A robot's forearm is rolled by a motor that sits well behind its gear unit, and this part carries the torque forward and drives the unit's input gear. All lengths run from the motor's flange: the motor shaft is 9 mm across and 20 long, with a key 3 wide standing 1.2 high; a 17 × 30 × 7 ball bearing lies from 126 to 133; the driven gear, module 1, 44 teeth, 20°, lies from 141.5 to 153.5, its axis 34 mm away. A fixed guard tube with a 21 mm bore surrounds the stretch up to the bearing, and the gear unit's case begins at 158. Torque peaks at 2.1 N m and speed at 6,000 rpm. The gears run in grease. Yearly quantity: 400.

A centre distance of 34 mm with 44 teeth leaves 24 for the pinion. At 6,000 rpm its teeth run at 7.5 m/s, so wear matters more than strength: 2.1 N m is 175 N at the teeth. Case-hardened 16MnCr5 suits that, with the teeth cut in one piece with the shaft.

The teeth are 14 mm wide, 1 mm over the gear at each side. Behind them a 20 mm collar lies under the 21.5 mm root circle, so the hob runs out freely, and its shoulder seats the bearing. The shaft behind is 16 mm, so the bearing slides on from the motor's end and 2.5 mm stays free inside the guard.

The journal is 17.012 mm, a tight fit, because the inner ring turns under the load. The far end has a 9 mm bore with a keyway and is carried by the motor shaft. A 12.5 mm relief at the bottom lets the slotting tool clear its chips. Journal and bore are ground after hardening.

The model, in build123d:

```python
"""J4 pinion shaft. z = 0 is its bored end, 6 mm in front of the motor's flange, and z points to the gear unit.

BARREL_FRONT, J4_GEAR_X, J4_WALL and SHAFT_X are places along the arm, where the motor's flange lies at REAR_X.
"""

import math
from typing import NamedTuple
from build123d import *

LEAD = 0.5  # lead-in chamfer of seats and spigots
TIGHT = 0.012  # on the diameter: a bearing's ring that turns under the load is so tight, the other so loose
SQUEEZE = 0.8  # fitted height of an O-ring or gasket over its free one


def polar(radius, angle):
    return radius * math.cos(math.radians(angle)), radius * math.sin(math.radians(angle))


def circle_of(pcd, count, start=None):
    """Evenly spaced spots, half a pitch off the x axis unless a start is given."""
    return [polar(pcd / 2, (180 / count if start is None else start) + 360 * k / count) for k in range(count)]


def outline(points):
    """A face through corners (u, v) or (u, v, radius)."""
    clockwise = sum(a[0] * b[1] - a[1] * b[0] for a, b in zip(points, [*points[1:], points[0]])) < 0
    face = Face(Wire.make_polygon([p[:2] for p in (points[::-1] if clockwise else points)]))
    for u, v, radius in (p for p in points if len(p) == 3):
        face = face.fillet_2d(radius, [face.vertices().sort_by_distance((u, v, 0))[0]])
    return face


def half_section(profile):
    """A sketch of (radius, height) corners."""
    return Plane.XZ.location * outline(profile)


def prism(shape, low, high, face=Plane.XY):
    return face.location * Pos(0, 0, low) * Solid.extrude(shape, (0, 0, high - low))


def slab(x0, x1, y0, y1, z0, z1):
    return Solid.make_box(x1 - x0, y1 - y0, z1 - z0, Plane((x0, y0, z0)))


def gear_face(module, teeth, backlash, addendum=1, shift=0):
    """An involute wheel, 20 degrees, with a tooth on the x axis."""
    pitch = module * teeth / 2
    base, root, tip = pitch * math.cos(math.radians(20)), pitch + (shift - 1.25) * module, pitch + (shift + addendum) * module
    involute = lambda r: math.tan(math.acos(min(base / r, 1))) - math.acos(min(base / r, 1))
    half = lambda r: math.degrees(((math.pi / 2 + 2 * shift * math.tan(math.radians(20))) * module - backlash) / (2 * pitch) + involute(pitch) - involute(r))
    radii = [max(base, root) + (tip - max(base, root)) * t for t in (0, 0.15, 0.4, 0.7, 1)]
    edges = []
    for k in range(teeth):
        mid, step = 360 * k / teeth, 360 / teeth
        for side in (-1, 1):
            edges.append(Edge.make_spline([Vector(polar(r, mid + side * half(r))) for r in radii]))
            if base > root:
                edges.append(Edge.make_line(polar(root, mid + side * half(root)), polar(base, mid + side * half(root))))
        edges.append(Edge.make_three_point_arc(polar(tip, mid - half(tip)), polar(tip, mid), polar(tip, mid + half(tip))))
        edges.append(Edge.make_three_point_arc(polar(root, mid + half(root)), polar(root, mid + step / 2), polar(root, mid + step - half(root))))
    return Face(Wire(edges))


class Reducer(NamedTuple):
    """Its flange seats on z = 0, with the body in a bore below; the output face looks up."""
    name: str
    ratio: float
    grams: tuple  # case, output, input
    od: float
    flange: float
    case_screws: tuple  # circle, count, thread
    body: tuple  # diameter, depth
    nose: tuple  # diameter, height
    output: tuple  # diameter, height
    output_screws: tuple  # circle, count, thread
    pilot: float  # of the output, 3 high
    dowel: float
    hub: tuple  # the input: diameter, lower end, upper end
    bore: float = 0
    hub_screws: tuple = ()  # circle, count, thread
    sun: tuple = ()  # the input gear that it takes: module, teeth, shift

    @property
    def case_spots(self):
        return circle_of(*self.case_screws[:2])

    @property
    def output_spots(self):
        return circle_of(*self.output_screws[:2])

    @property
    def dowel_spot(self):
        return [(self.output_screws[0] / 2, 0)]


class Motor(NamedTuple):
    """Its flange seats on z = 0, the shaft points down, the sockets stand on +x."""
    name: str
    grams: float
    frame: float
    length: float
    encoder: tuple  # diameter, length
    flange: float
    screws: tuple  # circle, count, thread
    spigot: tuple  # diameter, height
    shaft: tuple  # diameter, length
    key: tuple  # width, height over the shaft, length
    end_thread: float
    socket: tuple  # from the flange, length, width, height
    waist: float = 0  # the body is so much slimmer than the flange

    @property
    def spots(self):
        return circle_of(*self.screws[:2], 45)

    @property
    def shoulder(self):
        return self.spigot[1] + 1

    @property
    def keyway(self):
        """From the axis to the floor of the keyway in a hub."""
        return self.shaft[0] / 2 + self.key[1] + 0.2

    @property
    def recess(self):
        return self.spigot[1] + RING_ROOM


SMALL_CORD = 2
RING_ROOM = SQUEEZE * SMALL_CORD
R4 = Reducer("strain wave reducer, hollow unit 32, 50 to 1, 76 N m, bore 26", 50, (950, 1850, 200), 145, 8, (134, 12, 5), (108, 25), (122, 13), (116, 17), (104, 12, 5), 76, 5, (38, -31, 10), 26, (32, 6, 3))
M4 = Motor("AC servo motor 58 frame, 220 V 400 W 1.27 N m, 6000 rpm at most, with 24 V brake 1.4 N m and 23-bit absolute encoder", 2000, 58, 158, (44, 5), 6, (63, 4, 4), (40, 2.5), (9, 20), (3, 1.2, 12), 0, (52, 20, 14, 10), 6)
BARREL_FRONT = 205
J4_MODULE = 1
J4_PINION_TEETH = 24
J4_GEAR_X, J4_GEAR_W = BARREL_FRONT + R4.hub[1], 12
J4_WALL = (141, 155)  # behind the gear chamber
J4_BEARING = (17, 30, 7)
REAR_X = 22


def shaft_end(r, z, way):
    """Corners of a lead-in at the end z of a diameter that runs toward way."""
    return [(r - LEAD, z), (r, z + way * LEAD)][::way]


def keyway(motor, low, high):
    return slab(0, motor.keyway, -motor.key[0] / 2, motor.key[0] / 2, low, high)


class Teeth(NamedTuple):
    module: float
    count: int
    low: float
    high: float
    shift: float = 0

    @property
    def tip(self):
        return self.module * (self.count / 2 + 1 + self.shift)

    @property
    def backlash(self):
        return 0.06 * self.module

    def gaps(self):
        return prism(Face(Wire.make_circle(self.tip + 1), [gear_face(self.module, self.count, self.backlash, 1.1, self.shift).outer_wire()]), self.low, self.high)


def mouth(r, z, way):
    """Corners of a lead-in at the mouth z of a bore that runs toward way."""
    return [(r + LEAD, z), (r, z + way * LEAD)][::-way]


J4_RECESS = 1.5
SHAFT_X, SHAFT_D, SHAFT_COLLAR, SHAFT_BORE_DEPTH, SHAFT_CHIP_ROOM = REAR_X + 6, 16, 20, 19, (12.5, 4)  # the J4 pinion shaft
SHAFT_SEAT, SHAFT_JOURNAL = J4_WALL[1] - SHAFT_X, J4_BEARING[0] + TIGHT
SHAFT_TEETH = Teeth(J4_MODULE, J4_PINION_TEETH, J4_GEAR_X + J4_RECESS - J4_GEAR_W - 1 - SHAFT_X, J4_GEAR_X + J4_RECESS + 1 - SHAFT_X)
SHAFT_PROFILE = [(0, SHAFT_BORE_DEPTH), (SHAFT_CHIP_ROOM[0] / 2, SHAFT_BORE_DEPTH), (SHAFT_CHIP_ROOM[0] / 2, SHAFT_BORE_DEPTH - SHAFT_CHIP_ROOM[1]), (M4.shaft[0] / 2, SHAFT_BORE_DEPTH - SHAFT_CHIP_ROOM[1]),
                 *mouth(M4.shaft[0] / 2, 0, 1), *shaft_end(SHAFT_D / 2, 0, 1), (SHAFT_D / 2, SHAFT_SEAT - J4_BEARING[2] - 3), (SHAFT_JOURNAL / 2, SHAFT_SEAT - J4_BEARING[2] - 2),
                 (SHAFT_JOURNAL / 2, SHAFT_SEAT), (SHAFT_COLLAR / 2, SHAFT_SEAT), (SHAFT_COLLAR / 2, SHAFT_TEETH.low), (SHAFT_TEETH.tip, SHAFT_TEETH.low), (SHAFT_TEETH.tip, SHAFT_TEETH.high), (0, SHAFT_TEETH.high)]

with BuildPart() as shaft:
    revolve(half_section(SHAFT_PROFILE), Axis.Z)
    add([SHAFT_TEETH.gaps(), keyway(M4, 0, SHAFT_BORE_DEPTH)], mode=Mode.SUBTRACT)

result = shaft.part
```
